If a robot's lift runs past its end, a hydraulic absorber catches the carriage. Your piece holds that absorber on the column; there is one for each end of travel, 80 a year.

The absorber has an M25 x 1.5 thread along its whole 110 mm body and is set by screwing it in or out. Its lock nut is 30 mm across flats and 8 mm high. Its axis runs parallel to the column, 30 mm off the column's flat steel face, and it pushes back with up to 19 kN along that axis. To one side, the bed of a guide rail begins 24 mm from the axis. The guide's ball block overhangs that bed, to 14 mm from the axis and from 17.5 mm off the column outward; at the upper end of travel it runs 56 mm ahead of the carriage's face that strikes the absorber. The column's wall is 8 mm S235, and the piece stays on it for life. Dust, no water.

The 19 kN acts 30 mm off the column, so the root sees 570 N m. A block 40 mm wide and 40 mm long there has a section modulus of 10,700 mm3, which gives 53 MPa; S235 yields at 235. It is sawn from bar, tapped, welded to the column and painted with it.

At 40 mm wide it leaves 4 mm to the rail's bed. The M25 x 1.5 thread goes right through the 40 mm length, so the absorber can be screwed further in or out, and 7.5 mm of steel stays on each side of it. At the upper end there is a limit to screwing in, because this block stands in the ball block's way. With the absorber's back flush with the block, its body stands out 110 - 40 = 70 mm, and 70 - 56 = 14 mm stay between ball block and this block when the absorber is fully pressed in. The lock nut sits in that gap, on the face toward the carriage, and reaches at least 15 mm from the axis, so the ball block would meet it first: 14 - 8 = 6 mm are free. Set the absorber there no more than 2 mm deeper than flush, which keeps 4 mm.

The block stands 48 mm off the column. That follows from the lock nut: its corners reach 17.3 mm from the axis, so 30 + 17.3 = 47.3 mm, and the nut bears on steel all round.

The model, in CadQuery:

```python
"""Lift stop, lying on its back: z = 0 is the face welded to the column, the column runs along y, and the absorber points toward +y."""

import cadquery as cq

LIFT_STOP = (40, 40, 48)
DAMPER_UP = 30
DAMPER_D = 25

stop = (
    cq.Workplane("XY", origin=(0, -LIFT_STOP[1], 0))
    .box(*LIFT_STOP, centered=(True, False, False))
    .faces(">Y")
    .workplane(origin=(0, 0, DAMPER_UP))
    .hole(DAMPER_D)
)

result = stop
```
